A 45 mm ice ball of 43.9 g must leave an air gun at 30.7 m/s. The barrel's machined head gives it only 39.5 mm of run. Design the extension that gives it the rest.

- Head: bore 46.2 mm, ending in a socket about 51 mm in diameter and 35 mm deep that takes the extension.
- The ball may be up to 45.8 mm in diameter. It must meet no edge on its way down.
- Keep the mean pressure behind the ball below 0.5 bar, since the valve is still opening during the shot.
- Room: a speed gate begins 296 mm below the socket's floor.
- The barrel is changed by hand and kept in a cupboard; it gets wet and may be knocked.
- 30 a year.

The ball needs 0.5 x 0.0439 x 30.7² = 20.7 J. Over the bore's 1676 mm², 0.5 bar asks for at least 247 mm of run. A tube of 285 mm brings the run to 324 mm and the mean pressure down to 0.38 bar. It ends 11 mm above the speed gate.

The outside is 50.8 mm, a stock size that leaves a thin film for adhesive in the 51 mm socket. With a 2.1 mm wall the bore is 46.6 mm. That is 0.4 mm more than the head's, so the ball passes from the smaller bore into the larger and meets no edge.

Pressure hardly loads the wall; knocks in handling do, and 2.1 mm of 6063-T6 stands up to those. Drawn tube is smooth enough inside as it comes, so the part is only sawn, deburred and anodised. Both ends are deburred inside and out: the step at the joint is just 0.2 mm a side, which a saw burr could bridge and so catch the ball, and a sharp end would cut the hand that changes the barrel.

The part in build123d (millimetres):

```python
"""Barrel tube 45."""

from build123d import *

BALLS = (25, 35, 45, 55, 65, 75)
LONG_BARRELS = {45: (50.8, 2.1), 55: (60.325, 1.8), 65: (69.85, 1.5), 75: (82.55, 2.8)}  # ball: tube and wall
BARREL_TUBE_L = 285
EXTRA_TUBE_L = 120  # the largest ball's tube is so much longer, and the gate hangs so much lower for it


def outline(points, plane=Plane.XY):
    """A polygon; a third number rounds that corner."""
    with BuildSketch(plane) as shape:
        Polygon(*[p[:2] for p in points], align=None)
        for p in points:
            if len(p) == 3:
                fillet(shape.vertices().sort_by_distance((*p[:2], 0))[0], p[2])
    return shape.sketch


def turned(points, mode=Mode.ADD):
    """A half section (radius, z), revolved."""
    revolve(outline(points, Plane.XZ), Axis.Z, mode=mode)


def ring(bore, d, low, high, mode=Mode.ADD):
    turned([(bore / 2, low), (d / 2, low), (d / 2, high), (bore / 2, high)], mode)


ball = 45

d, wall = LONG_BARRELS[ball]
with BuildPart() as p:
    ring(d - 2 * wall, d, -BARREL_TUBE_L - EXTRA_TUBE_L * (ball == BALLS[-1]), 0)

result = p.part
```
